An arm swings out of a round hip drive through a slot in its side, and fingers or a shirt could get drawn in. Close that slot all round, whatever the arm's position; it moves through 130°.

Heights are from the drive's base, radii from its axis. The fixed rim below the slot ends at height 2.5 mm, and the fixed flange above it runs from 8 to 9.5 mm; both have a radius of 46 mm. The arm fills heights 3 to 7 mm. Its flanks spread from the axis at 22.5° a side until it is 38 mm wide, 46 mm out along the arm, and run straight on from there. On its upper face a hinge begins 51 mm from the axis. Leave no gap over 1 mm, and don't rub on the fixed parts. It carries no load beyond a knock. It is worn at the hip, so keep it slim and light. Ten a year.

A fixed cover would need an opening as long as the arm's swing. A ring that turns with the arm needs only one opening, the arm's own.

The ring has an inner radius of 46.5 mm and a wall of 1.2 mm, and runs from height 3.0 to 9.5 mm. It clears the rim below and the flange's edge by 0.5 mm, and overlaps the flange by its full 1.5 mm, so there is no straight way in past the flange.

Where the arm passes, the ring is cut out 37 mm wide up to height 7 mm, and bridges over it. That is less than the arm's full 38 mm, since the arm is still tapering there. A cut of 38.4 mm, to clear the full width, would leave a gap on each side of 1.03 mm at the ring's outside and 1.5 mm at its inside, where 1 mm is allowed; 37 mm leaves 0.3 to 0.8 mm. A tab there, 32 mm wide and 2.5 mm thick, lies on the arm's upper face and is glued to it. It ends at 50.5 mm, just short of the hinge.

A thin closed ring with a tab would waste most of a milled blank. I print it in PA12 powder, which is tough enough for knocks at this wall.

The part in build123d (millimetres):

```python
"""Finger guard."""

from build123d import *

SEAT_RISE = 2.5
DRIVE_D = 92
FLANGE_T = 1.5
STOP_T = 8
GUARD_GAP, GUARD_T, GUARD_TAB = 0.5, 1.2, (4, 32)  # turns with the arm and covers its slot all round
ARM_Z = 3
ARM_T = 4
GUARD_CUT = 37  # under the arm's full width of 38, since the arm still tapers where it passes the ring
HUB_Z = ARM_Z + ARM_T

inside, (length, width) = DRIVE_D / 2 + GUARD_GAP, GUARD_TAB
with BuildPart() as guard:
    with BuildSketch(Plane.XY.offset(SEAT_RISE + GUARD_GAP)):
        Circle(inside + GUARD_T)
    extrude(amount=STOP_T + FLANGE_T - SEAT_RISE - GUARD_GAP)
    Box(DRIVE_D, GUARD_CUT, HUB_Z, align=(Align.MIN, Align.CENTER, Align.MIN), mode=Mode.SUBTRACT)
    with BuildSketch(Plane.XY.offset(HUB_Z)):  # lies on the arm
        RectangleRounded(inside + length, width, 2, align=(Align.MIN, Align.CENTER))
    extrude(amount=STOP_T + FLANGE_T - HUB_Z)
    Cylinder(inside, 4 * STOP_T, mode=Mode.SUBTRACT)

result = guard.part
```
